One rotor of a folding drone hangs on this arm. Rotor axis x 0, y 0; z from the ground; mm.

- Post 5.4 at x -42, in a slot open from z 25.1 to 31.5. Stops: face x -47, y over 6.3, open; wall 7.8 from post axis, 130° clockwise, folded.
- Sprung nose below: radius 7.1 about the post at 205°, 45° flanks, tip z 26.2; clicks at 0, 105, 130°.
- Motor 8.5 x 20, x -8.4, shaft down, face z 19.5; 8.5 x 1 O-ring.
- Bushes 4 x 3.3, flanges 5.5 x 0.8, outer faces z 19.5 and 42.
- Gear 14.5 across on the rotor axis, z 16 to 18; pinion 3.5 on the motor's shaft.
- Upper cover: foot z 31.4, inner radius 11.6, screws (6.5, ±6.5).
- Lower cup: rim z 26.5, radius 12.7, sockets 3.5 at (0, ±9.5), z 11.5.
- Channel lid, 12.3 wide: seats z 26.6, peg x -29.5, screw x -18.5.
- Four wires; plug 6 x 5.1.
- 15 N up on the axis.
- 200,000 a year.

The landing bends the arm with 15 x 42 = 630 N·mm, and the wires need a way through it. So it is a bar 15.6 mm wide and 6.2 mm deep, moulded in ABS and hollow from below. The walls are 1.1 mm, with 1.5 mm flanks along the span.

The hub's bore leaves 0.1 mm a side round the post, and webs tie it to the walls; those over the wires are shallow. One corner of the round end stays square, to meet the open stop. The notches' flanks lie 0.2 mm lower than the nose's, which keeps it loaded, and the open one lies 1.2° past the stop, so the arm is pressed home.

Six crush ribs centre the motor and each bush, because ribs give way where a full bore would need a closer size. The gland squeezes the O-ring from 1.0 to 0.8 mm. Posts run down to the cup's sockets, and a 6 x 7.6 mm window passes the plug. The ring's outer end has a slot of 8.8 x 1.9 mm.

CAD program (FreeCAD, mm):

```python
"""Arm A."""

import math
import FreeCAD as App
import Part
from FreeCAD import Vector

WALL, THIN = 1.1, 1.0  # bar, ring and deck; motor socket and lip
DRAFT, LONG_DRAFT = 1.0, 0.6
GAP, LEAD = 0.1, 0.3  # running play a side, lead-in
BUSH_FIT = 0.06
MOTOR_FIT = 0.08
CRUSH_RIBS, CRUSH_W = 6, 0.3  # the ribs that centre a bush or a motor in its moulded seat
SCREW_L = 5
PILOT_D = 1.35
CLEAR_D = 1.9
BOSS_D = 3.4
PEG_D = 1.8
ARM_L = 42
FOLD = 130
STOW = 105
POST_D = 5.4
HEEL_U = -5
DETENT_ANGLE = 205
DETENT_H = 1
DETENT_RAMP = 45
DETENT_TIP = 0.5
DETENT_PRELOAD, DETENT_BIAS = 0.2, 1.2  # the notches' flanks lie so much lower than the nose's; the open notch lies so many degrees past the stop
ARM_R, ARM_Z0, ARM_Z1, ARM_BEVEL, HUB_D = 7.8, 25.2, 31.4, 1.8, 7.6
FLANK_T, FLANK_FROM, FLANK_TO = 1.5, -41, -12  # the bar's thickened side walls
HUB_WEBS = [(0, 11.2, 2, 27.5), (50, 11, 1.1, 25.6), (115, 9, 1.1, 25.6), (180, 9, 1.1, 25.6), (285, 9, 1.1, 26.4)]  # angle, reach, width, lower edge
RING_R, RING_Z, GUARD_W, GUARD_H, PAD_ANGLE = 13, 26.5, 8.8, 1.9, 40
POD_R = 12.6
CUP_SCREW_Y = 9.5
CUP_SEAT_Z = 11.5
COVER_SCREW, LIP_ARCS = (6.5, 6.5), [(-115, -60), (-30, 30), (60, 115)]
DECK_WINDOW = (3.7, 9.7, -3.8, 3.8)  # passes the motor's plug and the cooling air
STRIP_PEG_X = -29.5
STRIP_SCREW_X = -18.5
STRIP_BOSS_H = 0.3
MODULE = 0.3
PINION_TEETH = 9
GEAR_TEETH = 47
MOTOR_X = -MODULE * (PINION_TEETH + GEAR_TEETH) / 2
MOTOR_D = 8.5
MOTOR_Z = 19.5
GLAND_D, GLAND_H = 10.1, 1.3  # squeezes an O-ring by 20% on the motor's can
PINION_HOLE_D = 6.4
BUSH_D = 4
BUSH_L = 3.3
FLANGE_D = 5.5
FLANGE_T = 0.8
TUBE_D = 6.4
TUBE_Z = 42
DETENT_Z = ARM_Z0 + DETENT_H
DECK_Z = ARM_Z1 - WALL
STRIP_SEAT_Z = ARM_Z0 + WALL + STRIP_BOSS_H
SIDES = (1, -1)


def polar(r, angle):
    return r * math.cos(math.radians(angle)), r * math.sin(math.radians(angle))


def lean(height, draft=DRAFT):
    return abs(height) * math.tan(math.radians(draft))


def outline(points, z):
    """A closed wire at the height z: (x, y) ends a line, and (x, y, x, y) is an arc through the first point to the second."""
    edges, last = [], Vector(*points[-1][-2:], z)
    for point in points:
        end = Vector(*point[-2:], z)
        if len(point) == 4:
            edges.append(Part.Arc(last, Vector(*point[:2], z), end).toShape())
        else:
            edges.append(Part.LineSegment(last, end).toShape())
        last = end
    return Part.Wire(edges)


def ruled(*wires):
    return Part.makeLoft(list(wires), True, True)


def turned(points):
    """A profile of (r, z), revolved about Z."""
    corners = [Vector(r, 0, z) for r, z in points]
    return Part.Face(Part.makePolygon(corners + corners[:1])).revolve(Vector(0, 0, 0), Vector(0, 0, 1), 360)


def prism(points, z0, z1):
    return Part.Face(outline(points, z0)).extrude(Vector(0, 0, z1 - z0))


def oblong(x0, x1, y0, y1, grow=0):
    x0, x1, y0, y1 = min(x0, x1) - grow, max(x0, x1) + grow, min(y0, y1) - grow, max(y0, y1) + grow
    return [(x0, y0), (x1, y0), (x1, y1), (x0, y1)]


def block(x0, x1, y0, y1, z0, z1):
    return Part.makeBox(x1 - x0, y1 - y0, z1 - z0, Vector(x0, y0, z0))


def rib(x0, x1, y0, y1, tip, root, draft=DRAFT):
    """A rib or pocket that has its size at the height tip, and widens toward root."""
    return ruled(outline(oblong(x0, x1, y0, y1), tip), outline(oblong(x0, x1, y0, y1, lean(root - tip, draft)), root))


def peg(x, y, d, tip, root, draft=DRAFT):
    """A boss or cored hole that is d across at the height tip, and widens toward root."""
    base, way, height = Vector(x, y, tip), Vector(0, 0, root - tip), abs(root - tip)
    if draft:
        return Part.makeCone(d / 2, d / 2 + lean(height, draft), height, base, way)
    return Part.makeCylinder(d / 2, height, base, way)


def bore(x, y, d, floor, mouth, lead=LEAD, draft=0):
    """A hole with a lead-in at its mouth."""
    way, r = math.copysign(1, mouth - floor), d / 2 + lean(mouth - floor, draft)
    return turned([(0, floor), (d / 2, floor), (r, mouth - way * lead), (r + lead, mouth), (0, mouth)]).translated(Vector(x, y, 0))


def pin(x, y, d, tip, root, lead=LEAD, draft=0):
    """A pin with a lead-in at its tip."""
    way = math.copysign(1, root - tip)
    return turned([(0, tip), (d / 2 - lead, tip), (d / 2, tip + way * lead), (d / 2 + lean(root - tip, draft), root), (0, root)]).translated(Vector(x, y, 0))


def pilot(x, y, floor, mouth, d=PILOT_D):
    """A cored hole for a tapping screw."""
    return bore(x, y, d - lean(mouth - floor, LONG_DRAFT) * 1.5, floor, mouth, 0.15, LONG_DRAFT)


def ribbed_seat(d, fit, floor, mouth):
    """A moulded seat with a flat floor for a round part of diameter d, which its crush ribs grip."""
    one = rib(d / 4, d, -CRUSH_W / 2, CRUSH_W / 2, mouth, floor, LONG_DRAFT)
    ribs = [one.rotated(Vector(0, 0, 0), Vector(0, 0, 1), (k + 0.5) * 360 / CRUSH_RIBS) for k in range(CRUSH_RIBS)]
    return peg(0, 0, d + 2 * GAP, floor, mouth, LONG_DRAFT).cut(ribs).fuse(bore(0, 0, d - fit, floor, mouth, 0.2)).removeSplitter()


def detent_ridge(foot, top, start, length, sunk=0):
    """The detent's nose, or with sunk its notch, along X from the radius start."""
    flank = [(DETENT_TIP / 2 + (DETENT_Z - sunk - z) / math.tan(math.radians(DETENT_RAMP)), z) for z in (foot, top)]
    corners = [Vector(start, y, z) for y, z in [*flank, *[(-y, z) for y, z in flank[::-1]]]]
    return Part.Face(Part.makePolygon(corners + corners[:1])).extrude(Vector(length, 0, 0))


def at_pivot(shape, angle=0):
    """Turns a shape about Z and moves it to the arm's pivot."""
    return shape.rotated(Vector(0, 0, 0), Vector(0, 0, 1), angle).translated(Vector(-ARM_L, 0, 0))


def arm_bar(inset=0):
    """The arm's bevelled bar with its heel, or the channel inside it."""
    def section(z, i):
        r, heel = ARM_R - i, HEEL_U + lean(z - ARM_Z0) + (i - inset) * 0.3
        round_end = [(heel, r), (heel, math.sqrt(r ** 2 - heel ** 2))] if not inset else [(0, r)]
        return at_pivot(outline([(ARM_L + MOTOR_X + 2, -r), (ARM_L + MOTOR_X + 2, r), *round_end, (-r, 0, 0, -r)], z))
    return ruled(section(ARM_Z0 - inset, inset), section(ARM_Z1 - ARM_BEVEL - inset * 0.4, inset + 0.07), section(ARM_Z1 - inset, ARM_BEVEL + inset * 0.4))


def sector(r0, r1, a0, a1):
    mid = (a0 + a1) / 2
    return [polar(r1, a0), (*polar(r1, mid), *polar(r1, a1)), polar(r0, a1), (*polar(r0, mid), *polar(r0, a0))]


def guard_slot():
    return block(RING_R - 2.5, RING_R + 2, -GUARD_W / 2, GUARD_W / 2, RING_Z - 1, RING_Z + GUARD_H)


def bush_seat():
    """A ribbed seat at each end of the bearing tube, and the cored way between them."""
    low, high, depth, middle = MOTOR_Z + FLANGE_T, TUBE_Z - FLANGE_T, BUSH_L - FLANGE_T + LEAD, ARM_Z1 - WALL / 2
    seats = [ribbed_seat(BUSH_D, BUSH_FIT, floor, mouth) for floor, mouth in ((low + depth, low), (high - depth, high))]
    return [*seats, *[peg(0, 0, BUSH_D - 0.5, middle, z, LONG_DRAFT) for z in (low + depth, high - depth)]]


def motor_seat():
    """Ribs centre the motor and a flat shoulder stops it; an O-ring in the gland at the mouth keeps it from turning, hot or cold."""
    gland = ARM_Z1 - GLAND_H
    rooms = (peg(0, 0, PINION_HOLE_D, MOTOR_Z - WALL, MOTOR_Z), ribbed_seat(MOTOR_D, MOTOR_FIT, MOTOR_Z, gland), peg(0, 0, GLAND_D, gland, ARM_Z1, LONG_DRAFT))
    return [room.translated(Vector(MOTOR_X, 0, 0)) for room in rooms]


def make_arm_a():
    sunk, socket_z = ARM_Z1 - WALL / 2, MOTOR_Z - WALL
    notch = detent_ridge(ARM_Z0 - DETENT_H, DETENT_Z - GAP, ARM_R - 2, 3, DETENT_PRELOAD)
    core = arm_bar(WALL / 2)  # ends inside the bar's walls
    pad = ruled(outline(sector(RING_R - 0.5, RING_R + 0.4, -PAD_ANGLE, PAD_ANGLE), RING_Z), outline(sector(RING_R - 0.5, RING_R + 0.3, 0.5 - PAD_ANGLE, PAD_ANGLE - 0.5), ARM_Z1))
    part = arm_bar().fuse(peg(0, 0, 2 * RING_R, ARM_Z1, RING_Z)).fuse(pad)
    part = part.cut([arm_bar(WALL), peg(0, 0, 2 * (RING_R - WALL), DECK_Z, RING_Z), peg(0, 0, 2 * RING_R - GAP, RING_Z, ARM_Z0 - 1), guard_slot()])
    part = part.fuse([rib(FLANK_FROM, FLANK_TO, side * (ARM_R - FLANK_T), side * ARM_R, ARM_Z0, sunk, LONG_DRAFT).common(core) for side in SIDES])
    # hub on the pivot post, and the detent's track with notches for the open and the folded arm
    track = ruled(outline(sector(ARM_R - FLANK_T, ARM_R - GAP, 190, 348), ARM_Z0), outline(sector(ARM_R - FLANK_T - GAP, ARM_R, 189, 349), sunk))
    part = part.fuse(peg(-ARM_L, 0, HUB_D, ARM_Z0, sunk)).fuse(at_pivot(track).common(core))
    part = part.cut([bore(-ARM_L, 0, POST_D + 2 * GAP, ARM_Z1, ARM_Z0, draft=LONG_DRAFT), *[at_pivot(notch, DETENT_ANGLE + a) for a in (-DETENT_BIAS, STOW, FOLD)]])
    # webs tie the hub to the walls; those that the wires pass under are shallow
    part = part.fuse([at_pivot(rib(HUB_D / 2 - 0.4, reach, -w / 2, w / 2, z, sunk), a).common(core) for a, reach, w, z in HUB_WEBS])
    # bearing tube and motor socket
    part = part.fuse([peg(0, 0, TUBE_D, MOTOR_Z + FLANGE_T, sunk, LONG_DRAFT), peg(0, 0, TUBE_D, TUBE_Z - FLANGE_T, sunk, LONG_DRAFT), peg(MOTOR_X, 0, MOTOR_D + 2 * (THIN + GAP), socket_z, sunk, LONG_DRAFT)])
    part = part.fuse(peg(MOTOR_X, 0, GLAND_D + 2 * THIN, ARM_Z1 - GLAND_H - THIN, sunk).common(core.fuse(peg(0, 0, 2 * RING_R - THIN, RING_Z, sunk))))
    part = part.cut([*bush_seat(), *motor_seat(), peg(0, 0, FLANGE_D + 0.3, MOTOR_Z + FLANGE_T, socket_z)])
    # posts for the cup, lip and holes for the cover, the deck's window, bosses for the wire cover
    for side in SIDES:
        part = part.fuse([pin(0, side * CUP_SCREW_Y, BOSS_D, CUP_SEAT_Z, sunk, 0.15, LONG_DRAFT), rib(-THIN / 2, THIN / 2, side * (CUP_SCREW_Y + 1), side * (RING_R - 0.5), RING_Z + 0.3, sunk)])
        part = part.cut([pilot(0, side * CUP_SCREW_Y, CUP_SEAT_Z + 8, CUP_SEAT_Z), peg(COVER_SCREW[0], side * COVER_SCREW[1], CLEAR_D, DECK_Z, ARM_Z1, 0)])
    part = part.cut(block(*DECK_WINDOW, DECK_Z, ARM_Z1))
    part = part.fuse([prism(sector(POD_R - 2 * THIN - GAP, POD_R - THIN - GAP, *arc), ARM_Z1, ARM_Z1 + THIN) for arc in LIP_ARCS])
    part = part.fuse([peg(x, 0, BOSS_D + 0.2, STRIP_SEAT_Z, sunk) for x in (STRIP_PEG_X, STRIP_SCREW_X)])
    part = part.cut([bore(STRIP_PEG_X, 0, PEG_D + 2 * GAP, DECK_Z, STRIP_SEAT_Z, 0.2, LONG_DRAFT), pilot(STRIP_SCREW_X, 0, ARM_Z0 + SCREW_L + 0.5, STRIP_SEAT_Z)])
    return part.removeSplitter()


result = make_arm_a()
Part.show(result)
```
